A low ledge across a vehicle's tail holds a scanner and a rubber safety edge, and people will step on it. It hangs from a frame tube by four identical supports, 400 a year. Please design the support.

The datum is the ledge's outer top corner; x is rearward, y up. The ledge is 3 mm sheet with its top at y = 0. It runs forward to x = -45, and its lip hangs down at x = 0 to y = -35. Its bend has a 6 mm outside radius. The frame tube is 25.4 square, from x = -72.4 to -47, with its underside at y = 98.7. Both joints are welded.

The rubber edge reaches 58 mm beyond the lip. Take a 1 kN foot at its outermost point, directly over one support. A scanner stands close beside two of them, so keep the support under 12 mm thick.

The foot acts 125 mm behind the middle of the upright, so one support sees 125 N m. A laser-cut S235 plate 7.94 mm thick, standing on edge, puts its depth where the bending is. The upright is 31.4 mm wide, with a section modulus of 1305 mm³, so the bending stress is 96 MPa.

The foot is 79 mm long. It touches the ledge's underside over 37 mm and fills the lip's height, so it is welded to both faces. Its rear upper corner is chamfered by 4.5 mm to clear the ledge's bend. The throat between foot and upright has a 6 mm radius, since that inner corner carries the full moment. The lower front corner, which carries little, is cut off by 24 mm.

At the top, the upright seats under the tube and a horn, 10 wide and 20 high, continues up its front face. Welds on two faces resist the twist better than one along the underside.

CAD program (OpenSCAD, mm):

```openscad
// Tail bracket. A knee from the rear cross tube down and back under the ledge, which bears a person's step; the origin is at the ledge's outer corner.

$fn = 96;

THICK = 3.04;
PLATE = 7.94;
TUBE = 25.4;
TUBE_H = 50.8;
RELIEF = 1.5; // an edge stands this far back from a bend
LENGTH = 1270;
GROUND = 30;
LEDGE_Z = 65;
BUMPER_H = LEDGE_Z - GROUND;
TAIL_Y = 1308;
TAIL_LEDGE = 45;
TAIL_HORN = [10, 20];
TAIL_KNEE = 24;
TAIL_THROAT = 6;
CASTER_H = 105;
FRAME_Z = CASTER_H + PLATE;
FRAME_TOP = FRAME_Z + TUBE_H;
FRAME_INSET = 9; // the frame ends this far short of the body's rear
FRAME_Y1 = LENGTH - FRAME_INSET;
REAR_CROSS_Y = FRAME_Y1 - TUBE / 2;

horn_w = TAIL_HORN[0];
horn_h = TAIL_HORN[1];
tube = REAR_CROSS_Y - TUBE / 2 - TAIL_Y;
seat = FRAME_TOP - LEDGE_Z;
front = tube - horn_w;
back = -TAIL_LEDGE - TAIL_THROAT;
clearance = THICK + RELIEF; // clears the ledge's bend

module shape() {
    throat = [for (i = [0 : $fn / 4])
        let (a = 270 - i * 360 / $fn)
        [back + TAIL_THROAT + TAIL_THROAT * cos(a),
         -THICK + TAIL_THROAT + TAIL_THROAT * sin(a)]];

    polygon(concat(
        [
            [front, -BUMPER_H + TAIL_KNEE],
            [front + TAIL_KNEE, -BUMPER_H],
            [-THICK, -BUMPER_H],
            [-THICK, -THICK - clearance],
            [-THICK - clearance, -THICK]
        ],
        throat,
        [
            [back, seat],
            [tube, seat],
            [tube, seat + horn_h],
            [front, seat + horn_h]
        ]
    ));
}

linear_extrude(height = PLATE)
    shape();
```
